The first gear of a tiny servo sits on the motor's shaft and turns at up to 30,000 rpm, both ways. Datum: the motor's front face, z along the shaft.

- Shaft 0.6 mm, ending at z 1.7. A knurl of six teeth stands 0.03 mm proud from z 0.3 to 0.8.
- The motor's nose ends at z 0.2 and doesn't turn.
- Drives an acetal wheel of 42 teeth, module 0.15, 25° pressure angle, profile shift -0.3, teeth thinned by 0.04 mm for backlash, on an axis 3.825 mm away. The wheel lies at z 0.95 to 1.55.
- Motor and pinion go in together through a 2.32 mm hole.
- Stall torque 0.3 mN m; it must not slip or split.
- 200,000 a year.

Centre distance and module leave nine teeth: 2 x 3.825 / 0.15 - 42 = 9. A profile shift of +0.3 answers the wheel's and thickens the roots. The tooth force at stall is only 0.3 mN m / 0.675 mm = 0.44 N, so strength isn't the worry. Splitting is.

Under the teeth the rim is just 0.24 mm thick. The bore there has the shaft's own size and doesn't stretch it. The grip comes from a hub 2 mm across and 0.5 mm high, placed over the knurl, where there is about 0.6 to 0.7 mm of plastic round the shaft. The hub passes the 2.32 mm hole and stays 0.15 mm under the wheel.

I mould it in PA6, which fills the thin rim and runs well against acetal. The teeth are 0.9 mm tall and overlap the wheel by 0.15 mm at each side. A flat on the hub leaves room for the gate's stub.

The part in build123d (millimetres):

```python
"""Motor pinion. z = 0 is the hub's underside, 0.3 above the motor's front face. The bore has the shaft's own size, so the thin rim under the teeth is not stretched; the knurl bites in the thick hub only."""

import math
from collections import namedtuple
from build123d import *

LEAD_IN = 0.15
Mesh = namedtuple("Mesh", "module pinion wheel shift backlash")
MESH_1 = Mesh(0.15, 9, 42, 0.3, 0.04)
PRESSURE_ANGLE = 25  # for strong roots on pinions of few teeth
ADDENDUM, TIP_GAP = 0.95, 0.04  # in modules, and in mm between tip and root
MOTOR_SHAFT_D = 0.6
PINION_HUB_D, PINION_HUB_H, PINION_FACE, GATE_FLAT = 2.0, 0.5, 0.9, 0.12


def level(z):
    return Plane.XY.offset(z)


def polar(r, degrees):
    return r * math.cos(math.radians(degrees)), r * math.sin(math.radians(degrees))


def turned(points, x=0.0):
    """A solid of revolution about the upright axis at x, from (radius, z) points."""
    with BuildPart() as body:
        with BuildSketch(Plane.XZ):
            Polygon(*[(x + r, z) for r, z in points], align=None)
        revolve(axis=Axis((x, 0, 0), (0, 0, 1)))
    return body.part


def bore(d, mouth, end, x=0.0, lead_in=LEAD_IN):
    """A bore from z = mouth to z = end with a lead-in at its mouth."""
    way = math.copysign(lead_in, end - mouth)
    return turned([(0, mouth), (d / 2 + lead_in, mouth), (d / 2, mouth + way), (d / 2, end), (0, end)], x)


def tip_radius(mesh, count, shift):
    return mesh.module * (count / 2 + shift + ADDENDUM)


def root_radius(mesh, count, shift):
    return mesh.module * (count / 2 + shift - ADDENDUM) - TIP_GAP


def teeth(z, mesh, count, shift, thinning, first):
    """An involute gear's section at height z with full-round roots; its first tooth points at that angle."""
    alpha, step = math.radians(PRESSURE_ANGLE), 360 / count
    base_r, tip_r, root_r = mesh.module * count / 2 * math.cos(alpha), tip_radius(mesh, count, shift), root_radius(mesh, count, shift)
    half_at_base = (math.pi / 2 + 2 * shift * math.tan(alpha) - thinning / mesh.module) / count + math.tan(alpha) - alpha

    def roll_at(r):
        return math.sqrt(max((r / base_r) ** 2 - 1, 0))

    def half_tooth(roll):
        return half_at_base - roll + math.atan(roll)

    # The root's round touches both flanks; they start from it, or from the base circle
    round_r = 0
    for _ in range(30):
        round_r = base_r * (math.pi / count - half_tooth(roll_at(root_r + round_r)))
    start = max(roll_at(root_r + round_r) - round_r / base_r, 0)
    rolls = [start + (roll_at(tip_r) - start) * math.sqrt(k / 5) for k in range(6)]
    flank = [(base_r * math.hypot(1, roll), math.degrees(half_tooth(roll))) for roll in rolls]
    (foot_r, foot), tip = flank[0], flank[-1][1]
    with BuildSketch(level(z)) as section:
        with BuildLine():
            for a in (first + k * step for k in range(count)):
                Spline(*(polar(r, a - half) for r, half in flank))
                Line(polar(tip_r, a - tip), polar(tip_r, a + tip))
                Spline(*(polar(r, a + half) for r, half in reversed(flank)))
                ThreePointArc(polar(foot_r, a + foot), polar(root_r, a + step / 2), polar(foot_r, a + step - foot))
        make_face()
    return section.sketch


def pinion_teeth(z, mesh, toward):
    """A tooth points toward the wheel."""
    return teeth(z, mesh, mesh.pinion, mesh.shift, 0, toward)


with BuildPart() as pinion:
    # Hub, with a flat that leaves room for the gate's stub
    with BuildSketch():
        Circle(PINION_HUB_D / 2)
        with Locations((PINION_HUB_D / 2 - GATE_FLAT, 0)):
            Rectangle(PINION_HUB_D, PINION_HUB_D, align=(Align.MIN, Align.CENTER), mode=Mode.SUBTRACT)
    extrude(amount=PINION_HUB_H)
    extrude(pinion_teeth(PINION_HUB_H, MESH_1, 0), PINION_FACE)
    add(bore(MOTOR_SHAFT_D, 0, PINION_HUB_H + PINION_FACE, lead_in=LEAD_IN / 2), mode=Mode.SUBTRACT)

result = pinion.part
```
